A ring is wanted to finish the round opening in a charger's front cover and hide the gap to the light ring behind it, at 20,000 a year and without any visible fixing. Measured from the opening's axis and the face of its seat, the cover has a 176 mm hole through a seat 2.5 mm thick, with a recess 180.4 mm across in front; inside stands a black mask 171 mm across, level with the seat's face, whose lit bars reach out to 82.6 mm radius and must stay uncovered. It is pushed in from the front once, then lives outdoors at -25 to 40 °C under sun and hose.

The ring has to bridge from the cover to the mask and hold itself in. Moulded PC does both in one piece.

Its face runs from 84.3 to 90 mm radius. That overlaps the mask's edge by 1.2 mm, closing the 2.5 mm gap, and still leaves 1.7 mm to the lit bars. The outer edge has 0.2 mm of play in the recess. The front stands 3 mm above the seat and slopes down toward the light.

Behind it a skirt, 0.15 mm clear of the hole, reaches 5 mm back and carries a snap bead. The bead stands 0.45 mm beyond the hole's edge, so pushing it through squeezes the ring by 0.45 / 88 = 0.5%, which PC takes without harm. A tapered lead-in 2 mm long starts it. A square shoulder 2.5 mm behind the face, exactly the seat's thickness, would leave nothing for moulding tolerance: a seat 0.1 mm too thick would keep the bead from springing out behind it, and one 0.1 mm too thin would let the ring rattle. So the bead's front shoulder is a 45° slope, from the skirt 2.25 mm behind the face to the bead's crest 2.85 mm behind it. The hole's edge then meets the slope 2.4 mm back, so seats from 2.4 to 2.6 mm thick all sit without play, and the thickest is still held by 0.25 mm of bead.

The model, in build123d:

```python
"""Trim ring, on the opening's axis. z points out of the charger, and the seat's face lies at SEAT_Z, not at 0."""

from build123d import *

THIN = 2.5
FRONT_Z = 144
SEAT_Z = 142
TRIM_R = 90
MASK_R = 84.3
OPENING_R = 88


def turned(*points, mode=Mode.ADD):
    """Revolves a profile of (r, z) points."""
    with BuildSketch(Plane.XZ) as profile:
        Polygon(*points, align=None)
    return revolve(profile.sketch.faces(), Axis.Z, mode=mode)


skirt, under = OPENING_R - 0.15, SEAT_Z - THIN
with BuildPart() as ring:  # the bead's 45 degree shoulder takes up the seat's tolerance
    turned((MASK_R, SEAT_Z), (skirt - 1.5, SEAT_Z), (skirt - 1.3, under - 2.5), (skirt - 0.2, under - 2.5), (OPENING_R + 0.45, under - 0.5), (OPENING_R + 0.45, under - 0.35), (skirt, under + 0.25),
           (skirt, SEAT_Z), (TRIM_R, SEAT_Z), (TRIM_R - 0.1, FRONT_Z + 1), (MASK_R + 3, FRONT_Z + 1), (MASK_R, SEAT_Z + 1.2))
    fillet(ring.edges().group_by(Axis.Z)[-1], 1.2)

result = ring.part
```
